This part carries a servo motor on its machine and holds the drive-end bearing. Datum: mounting face, on the shaft axis; distances run backwards.

- Machine: 142 mm square seat, spigot 130 j6 standing 3.5 forward, four 11 mm holes on a 165 circle on the diagonals. Fitters must reach the bolts from behind.
- Housing: joint face at 62 mm, 142 square with corners turned to 169; bore 124, 9 deep; four M6 threads on a 152 circle on the same diagonals.
- Bearing ring: steel, 72.08 across, from 11 to 36 mm.
- Shaft seal: 47 across, 7 wide, front at 2 mm. The shaft there is 30.

The bearing brings 1215 N sideways at 22 mm and up to 400 N thrust either way. Motor torque peaks at 34 Nm. Spray and dust outside, perhaps oil at the front; warm running. We make 3,000 a year.

The mounting bolts at 82.5 mm radius lie inside the housing's corners, which reach 84.5. So flange and rear plate, each 10 mm thick, stand apart on a neck 42 mm long. Its diagonal flats are 127 across, leaving 19 mm from bolt centre to wall for a nut and spanner. Four ribs, 6.5 mm thick, tie flange and plate together between the bolts.

The neck is an undercut and the hub is thick, which suits gravity die casting in A356 with a sand core round the neck. Inside, the hollow has 2° of draft.

The bearing ring is shrunk 0.08 mm into a 72 bore. That grip fades as aluminium warms, so a circlip groove behind the ring takes the thrust. The front thrust goes into a solid shoulder.

The rear register has an O-ring groove. M6 clearance holes in the plate line up closely enough with the mounting holes for a ball-end driver to pass through them.

The model, in build123d:

```python
"""Front shield. z = 0 is the mounting face and z points forwards, so distances behind the face are negative."""

from math import cos, radians, sin, tan
from build123d import *

FRAME, CORNER_D = 142, 169
CAST_DRAFT, CORE_DRAFT = 1, 2  # degrees: on the edges of flange and rear plate, and in the hollow
CAST_FILLET, SMALL_FILLET = 2, 1.6
LEAD_IN = 0.5
TIE_PCD = 152
TIE_HOLE = 6.6
REGISTER_D, REGISTER_L, REGISTER_BORE, REGISTER_PLAY = 124, 8, 112, 0.09
CORD_GAP = 1.6
GROOVE_W = 2.7
FLANGE_T, FLANGE_R = 10, 9
SPIGOT_D, SPIGOT_H = 130, 3.5
MOUNT_PCD, MOUNT_HOLE = 165, 11
NECK_L, NECK_D, NECK_FLATS, NECK_FILLET, RIB_T = 42, 133, 127, 2, 6.5
PLATE_T = 10
RECESS_D, RECESS_DEPTH = 118, 2
FRONT_HUB_D, SEAL_LIP_D = 84, 43
SEAL_D = 47
SEAL_W = 7
INSERT_D = 72
INSERT_L = 25
INSERT_CLIP = (75, 2.5, 2.65)  # DIN 472: groove, ring, groove width
Z_INSERT = -11
Z_INSERT_END = Z_INSERT - INSERT_L
FRONT_HUB_END = Z_INSERT_END - 7
Z_PLATE = -FLANGE_T - NECK_L
Z_HOUSING = Z_PLATE - PLATE_T
DOWN = (Align.CENTER, Align.CENTER, Align.MAX)


def polar(radius, angle):
    return radius * cos(radians(angle)), radius * sin(radians(angle))


def ring_of(pcd, count=4, start=45):
    return [polar(pcd / 2, start + k * 360 / count) for k in range(count)]


def lean(height, angle):
    return height * tan(radians(angle))


def turned(points):
    """A solid of revolution about z from its half section: (r, z), or (r, z, radius) at a rounded corner."""
    with BuildPart() as solid:
        with BuildSketch(Plane.XZ) as section:
            Polygon(*[p[:2] for p in points], align=None)
            for r, z, radius in (p for p in points if len(p) == 3):
                fillet(section.vertices().sort_by_distance((r, z))[0], radius)
        revolve(axis=Axis.Z)
    return solid.part


def register_profile(d, face, way):
    """The outside of a register with its O-ring groove, from the joint face to the tip."""
    r, root, middle = (d - REGISTER_PLAY) / 2, d / 2 - CORD_GAP, REGISTER_L / 2
    steps = [(r, 0), (r, middle - GROOVE_W / 2), (root, middle - GROOVE_W / 2), (root, middle + GROOVE_W / 2),
             (r, middle + GROOVE_W / 2), (r, REGISTER_L - LEAD_IN), (r - LEAD_IN, REGISTER_L)]
    return [(radius, face + way * z) for radius, z in steps]


def frame_outline(inset=0.0):
    """The rear plate's outline: a square with its corners turned off."""
    with BuildSketch() as outline:
        Rectangle(FRAME - 2 * inset, FRAME - 2 * inset)
        Circle(CORNER_D / 2 - inset, mode=Mode.INTERSECT)
    return outline.sketch


def front_shield_body():
    """Flange, ribbed neck and rear plate, solid."""
    with BuildPart() as body:
        with BuildSketch(Plane.XY.offset(-FLANGE_T)):
            RectangleRounded(FRAME, FRAME, FLANGE_R)
        extrude(amount=FLANGE_T, taper=CAST_DRAFT)
        with BuildSketch(Plane.XY.offset(Z_PLATE)):
            Circle(NECK_D / 2)
            Rectangle(NECK_FLATS, NECK_FLATS, rotation=45, mode=Mode.INTERSECT)
        extrude(amount=NECK_L)
        with BuildSketch(Plane.XY.offset(Z_PLATE)):
            add(frame_outline())
        extrude(amount=-PLATE_T, taper=CAST_DRAFT)
        roots = [e for z in (Z_PLATE, -FLANGE_T) for e in body.edges().filter_by_position(Axis.Z, z, z)]
        fillet([e for e in roots if Vector(e.center().X, e.center().Y).length < NECK_D / 2 + 1], NECK_FILLET)
        with BuildSketch(Plane.XY.offset(Z_PLATE)) as ribs:
            Circle(NECK_D / 2)
            Rectangle(FRAME, RIB_T)
            Rectangle(RIB_T, FRAME)
            fillet([v for v in ribs.vertices() if max(abs(v.X), abs(v.Y)) < NECK_D / 2], SMALL_FILLET)
            Rectangle(NECK_FLATS, NECK_FLATS, rotation=45, mode=Mode.INTERSECT)
        extrude(amount=NECK_L)
    return body.part


def front_room():
    """The cast hollow round the bearing hub, from the flange's back to the register's mouth."""
    hub_end, mouth = FRONT_HUB_END, Z_HOUSING - REGISTER_L
    hub_root = FRONT_HUB_D / 2 + lean(-FLANGE_T - hub_end, CORE_DRAFT)
    wall_root = REGISTER_BORE / 2 - lean(-FLANGE_T - mouth, CORE_DRAFT)
    return turned([(0, hub_end), (FRONT_HUB_D / 2, hub_end), (hub_root, -FLANGE_T, CAST_FILLET), (wall_root, -FLANGE_T, CAST_FILLET), (REGISTER_BORE / 2, mouth), (0, mouth)])


FACE_RECESS = [(RECESS_D / 2, SPIGOT_H), (RECESS_D / 2 - 2, -RECESS_DEPTH), (SEAL_D / 2 + LEAD_IN, -RECESS_DEPTH), (SEAL_D / 2, -RECESS_DEPTH - LEAD_IN),
               (SEAL_D / 2, -RECESS_DEPTH - SEAL_W), (SEAL_LIP_D / 2, -RECESS_DEPTH - SEAL_W)]

with BuildPart() as shield:
    add(front_shield_body())
    add(turned([(0, 0), (SPIGOT_D / 2, 0), (SPIGOT_D / 2, SPIGOT_H - LEAD_IN), (SPIGOT_D / 2 - LEAD_IN, SPIGOT_H), (0, SPIGOT_H)]))
    add(turned([(0, Z_HOUSING), *register_profile(REGISTER_D, Z_HOUSING, -1), (0, Z_HOUSING - REGISTER_L)]))
    add(front_room(), mode=Mode.SUBTRACT)
    add(turned([(0, SPIGOT_H), *FACE_RECESS, (SEAL_LIP_D / 2, Z_INSERT), (INSERT_D / 2, Z_INSERT), (INSERT_D / 2, FRONT_HUB_END + LEAD_IN),
                (INSERT_D / 2 + LEAD_IN, FRONT_HUB_END), (0, FRONT_HUB_END)]), mode=Mode.SUBTRACT)
    with Locations((0, 0, Z_INSERT_END)):
        Cylinder(INSERT_CLIP[0] / 2, INSERT_CLIP[2], align=DOWN, mode=Mode.SUBTRACT)
    with Locations(*ring_of(MOUNT_PCD)):
        Cylinder(MOUNT_HOLE / 2, FLANGE_T, align=DOWN, mode=Mode.SUBTRACT)
    with Locations((0, 0, Z_PLATE)), Locations(*ring_of(TIE_PCD)):
        Cylinder(TIE_HOLE / 2, PLATE_T, align=DOWN, mode=Mode.SUBTRACT)

result = shield.part
```
